Two flat bars on the inner side of the leg meet at an exoskeleton's knee. A pair of these pieces, one on each face of the thigh bar, makes the fork in which the shank bar turns. Twelve a year.

Datum: knee pin, z up the thigh bar.

- Thigh bar: 18 × 5 mm, ending at z = 12, with 4.2 mm rivet holes at z = 18 and 29.
- Shank bar: also 18 × 5 mm, with a rounded end reaching z = 9. It turns from straight to 90° and must run freely.
- Pin: 6 mm, with 14 mm between head and clip.
- Load: 350 N along the leg.
- The other knee passes close by; nothing sharp may face it.

The pin's 14 mm, less the 5 mm bar, leaves 4.5 mm for each cheek. Two plain plates would then pinch the shank bar, which is as thick as the thigh bar. So the inner face is milled 0.15 mm lower up to z = 12, where the thigh bar ends. That gives the moving bar 0.3 mm of play without shims.

This step is why the piece is milled and not simply cut from sheet. Outline, holes and step come from one side, and the back is then faced to thickness and its edge rounded.

Round the pin the cheek is about 22 mm wide, with 10 mm corner radii. It narrows to 16 mm at the top, so that it ends inside the bar's edges. The load is small: 350 N on two cheeks presses the pin holes with 7 MPa. 7075 resists wear in them better than a soft sheet alloy would.

Plainly cut, the outer face would end in a square edge all round, where the other knee passes. So that edge is rounded to 1 mm.

The part in FreeCAD (millimetres):

```python
"""Hinge cheek. Two of them, riveted to the thigh's inner bar, are the fork of the inner knee hinge.

Drawn flat, with its origin on the pin's axis: y is the brief's z, up the thigh bar, and z runs from the inner face to the outer one."""

import math
import FreeCAD as App
import Part
from FreeCAD import Vector

RIVET_HOLE = 4.2
PIN_D = 6
BAR_W = 18
CHEEK_T, CHEEK_R, CHEEK_TOP, CHEEK_RIVETS = 4.5, 11, 35, (18, 29)
CHEEK_EDGE = 1  # rounding of the outer face's edge, where the other knee passes


def corner_path(corners):
    """Lines and arcs along (a, b, radius) corners."""
    spots, edges, legs = [Vector(c[0], c[1], 0) for c in corners], [], []
    for k, (here, corner) in enumerate(zip(spots, corners)):
        radius = corner[2]
        back, on = (spots[k - 1] - here).normalize(), (spots[(k + 1) % len(spots)] - here).normalize()
        half = back.getAngle(on) / 2
        reach = radius / math.tan(half)
        legs.append((here + back * reach, here + (back + on).normalize() * (radius / math.sin(half) - radius), here + on * reach))
    for k, (start, middle, end) in enumerate(legs):
        edges.append(Part.Arc(start, middle, end).toShape())
        edges.append(Part.LineSegment(end, legs[(k + 1) % len(legs)][0]).toShape())
    return Part.Wire(edges)


def outline(corners):
    """A face with rounded corners."""
    return Part.Face(corner_path(corners))


def both_halves(corners):
    return corners + [(-c[0], *c[1:]) for c in reversed(corners)]


cheek = outline(both_halves([(CHEEK_R + 0.8, -CHEEK_R, CHEEK_R - 1), (BAR_W / 2 - 1, CHEEK_TOP, 5)])).extrude(Vector(0, 0, CHEEK_T))
cheek = cheek.makeFillet(CHEEK_EDGE, [e for e in cheek.Edges if e.CenterOfMass.z > CHEEK_T - 0.01])

holes = [Part.makeCylinder(PIN_D / 2, CHEEK_T + 2, Vector(0, 0, -1))]
holes += [Part.makeCylinder(RIVET_HOLE / 2, CHEEK_T + 2, Vector(0, z, -1)) for z in CHEEK_RIVETS]
cheek = cheek.cut(holes)

cheek = cheek.cut(Part.makeBox(40, 40, 1.15, Vector(-20, CHEEK_R + 1 - 40, -1)))  # play for the shank's bar

result = cheek
Part.show(result)
```
